In the end of a linear guide block, 4 mm balls make a half turn from a loaded row into a return bore 8 mm away. This part is the inner wall of that turn.

- The balls' centres follow a radius of 4 mm about the turn's axis. They run unloaded, pushing one another, at up to 0.75 m/s.
- The part sits in a moulded cap, and the steel body's flat end face closes over it in the plane of the turn's axis.
- Room: the cap's seat, 2.68 mm in radius about the axis and 5.5 mm along it. Crush ribs at the seat's ends stand 5.3 mm apart.
- Grease arrives along the axis in a channel 1.6 mm wide. Some must reach the balls here; the rest must pass on to the next turn.
- It must go in either way round, since it is fitted by the thousand.
- 800,000 a year, in oil and grease.

At 800,000 a year a small moulding is the obvious form, and acetal slides well against steel balls, even with little grease.

The shape is half a spool, 5.4 mm wide and 2.7 mm in radius. A groove of 2.2 mm radius runs round it and leaves the 4 mm balls 0.2 mm of clearance. Its rims guide them sideways.

The cap's ribs pinch the width by 0.1 mm and hold the guide until the body closes over it. The radius is 0.02 mm more than the seat's, so the body then presses the guide home.

The spool is hollow. A core of 0.8 mm radius continues the 1.6 mm grease channel, with 1 mm of wall left at the bottom of the groove. Two jets, 1 mm wide and 0.3 mm deep, cross the flat back. They are small enough to throttle the flow, so that grease also goes on to the next turn.

The flat back is the mould's parting face and lies against the body. A shallow pocket at each end sinks the gate's mark below the surface. Both ends are alike, so the guide can't be fitted the wrong way round.

The part in OpenSCAD (millimetres):

```openscad
// Return guide. Half a hollow spool: the inner wall of a turn, with two grease jets across its back

$fn = 96;

TURN_R = 4;
TRACK_D = 4.4;
GUIDE_R = 2.7;
GUIDE_W = 5.4;
// sinks the guide's gate mark
GATE_POCKET_W = 3.2;
GATE_POCKET_H = 1;
GATE_POCKET_DEPTH = 0.5;
CHANNEL_W = 1.6;
// throttles each turn, so that grease goes on to the lower ones
JET_W = 1;
JET_H = 0.3;

eps = 0.01;

module spool_profile() {
    difference() {
        translate([CHANNEL_W / 2, -GUIDE_W / 2])
            square([GUIDE_R - CHANNEL_W / 2, GUIDE_W]);
        translate([TURN_R, 0])
            circle(d = TRACK_D);
    }
}

module guide() {
    difference() {
        rotate([90, 0, 0])
            rotate_extrude(angle = 180)
                spool_profile();

        cube([2 * GUIDE_R, JET_W, 2 * JET_H], center = true);

        for (y = [-GUIDE_W / 2, GUIDE_W / 2])
            translate([-GATE_POCKET_W / 2, y - GATE_POCKET_DEPTH, -eps])
                cube([GATE_POCKET_W, 2 * GATE_POCKET_DEPTH, GATE_POCKET_H + eps]);
    }
}

guide();
```
